This sheet repeats through the middle 42 mm of the 48 mm core of a 12-coil, 10-pole servo motor, 84 to a motor and 1,680,000 a year; six sheets with wider slots lie at each end. Measured from the motor's axis, it must grip an aluminium housing bored to 122 mm up to 90 °C, where the fit loses 0.0014 mm a kelvin, and leave 1 mm of air round a 72 mm rotor; a 4 mm pin, 15.8 off centre, reaches in to 56 mm to hold it against 14.3 N m. Each coil has 36 turns of wire 1.04 mm over its enamel, laid by a needle 3 mm wide over a 0.25 mm liner, and the magnets send about 0.62 mWb through each tooth, at 167 Hz at rated speed.

At 167 Hz solid iron would heat, so the core is built of insulated 0.5 mm sheets of M400-50A. At 1.7 million a year they come from a stamping die.

The outside is 122.2 mm, 0.2 tight; 70 K of warming takes 0.1 of it. The bore is 74 mm.

Teeth are 12 mm wide: 0.62 mWb over 12 × 48 mm is 1.1 T. The back iron is 6.2 mm at its thinnest and carries half the flux, 1.0 T. Both leave room for the coils' own field at peak torque.

The slot's mouth is 3.5 mm, which passes the needle. Each coil side has about 55 mm² beside the needle's lane and needs 39.

The pin's notch is 4.1 wide and lies behind a tooth. Over a slot, its 3.4 mm depth would take half the back iron.

The model, in build123d:

```python
"""Stator lamination."""

from math import cos, radians, sin
from build123d import *

SLOTS, STATOR_D, STATOR_BORE = 12, 122, 74
SHRINK_FIT = 0.2  # it loses 0.0014 a kelvin: in a bore at the top of H7, 0.06 is left at 90 C and some up to 135 C
NOTCH_Y = 15.8
NOTCH_W = 4.1
NOTCH_FLOOR = 55.6
SHEET_T = 0.5
TOOTH_W, SHOE_H, SHOE_TIP, SLOT_MOUTH, SLOT_FLOOR, SLOT_R = 12, 3, 1.2, 3.5, 53, 0.3
SLOT_PITCH = 360 / SLOTS


def polar(r, angle):
    return r * cos(radians(angle)), r * sin(radians(angle))


def turned(point, angle):
    x, y = point[:2]
    c, s = polar(1, angle)
    return (x * c - y * s, x * s + y * c, *point[2:])


def outline(points, plane=Plane.XY):
    """A polygon; a third number rounds that corner."""
    area = sum(a[0] * b[1] - b[0] * a[1] for a, b in zip(points, [*points[1:], points[0]]))
    with BuildSketch(plane) as sketch:
        Polygon(*[p[:2] for p in (points if area > 0 else points[::-1])], align=None)
        for x, y, r in (p for p in points if len(p) > 2):
            fillet(sketch.vertices().sort_by_distance((x, y, 0))[0], r)
    return sketch.sketch


def flipped(places):
    return [(x, -y) for x, y in places]


def slot_wall():
    """The iron round the slot that lies on +X, from one shoe's tip to the other's."""
    half, tip = SLOT_PITCH / 2, STATOR_BORE / 2 + SHOE_TIP
    flank = [turned((u, TOOTH_W / 2), -half) for u in (STATOR_BORE / 2 + SHOE_H, SLOT_FLOOR)]
    side = [(tip, -SLOT_MOUTH / 2), *flank]
    return [*side, (SLOT_FLOOR / cos(radians(half)), 0), *flipped(side)[::-1]]


def slot_line(wider=0):
    """The slot with its mouth, open to the bore."""
    inside = STATOR_BORE / 2 - 1
    return beside([(inside, -SLOT_MOUTH / 2), *slot_wall(), (inside, SLOT_MOUTH / 2)], -wider)


def slot_outline(wider=0):
    return [(*p, SLOT_R) if k in (3, 5) else p for k, p in enumerate(slot_line(wider))]


def beside(points, gap):
    """A line of straights, moved to its left by gap."""
    ways = [(Vector(*b) - Vector(*a)).normalized() for a, b in zip(points, points[1:])]
    lefts = [Vector(-w.Y, w.X) for w in ways]
    moved = [Vector(*p) + (m + n) * (gap / (1 + m.dot(n))) for p, m, n in zip(points, [lefts[0], *lefts], [*lefts, lefts[-1]])]
    return [(p.X, p.Y) for p in moved]


def notch_outline():
    y0, y1, out = NOTCH_Y - NOTCH_W / 2, NOTCH_Y + NOTCH_W / 2, STATOR_D / 2
    return [(out, y0), (out, y1), (NOTCH_FLOOR, y1, SLOT_R), (NOTCH_FLOOR, y0, SLOT_R)]


wider = 0

with BuildPart() as part:
    with BuildSketch():
        Circle((STATOR_D + SHRINK_FIT) / 2)
        Circle(STATOR_BORE / 2, mode=Mode.SUBTRACT)
        slot = outline(slot_outline(wider))
        with PolarLocations(0, SLOTS):
            add(slot, mode=Mode.SUBTRACT)
        add(outline(notch_outline()), mode=Mode.SUBTRACT)
    extrude(amount=SHEET_T)

result = part.part
```
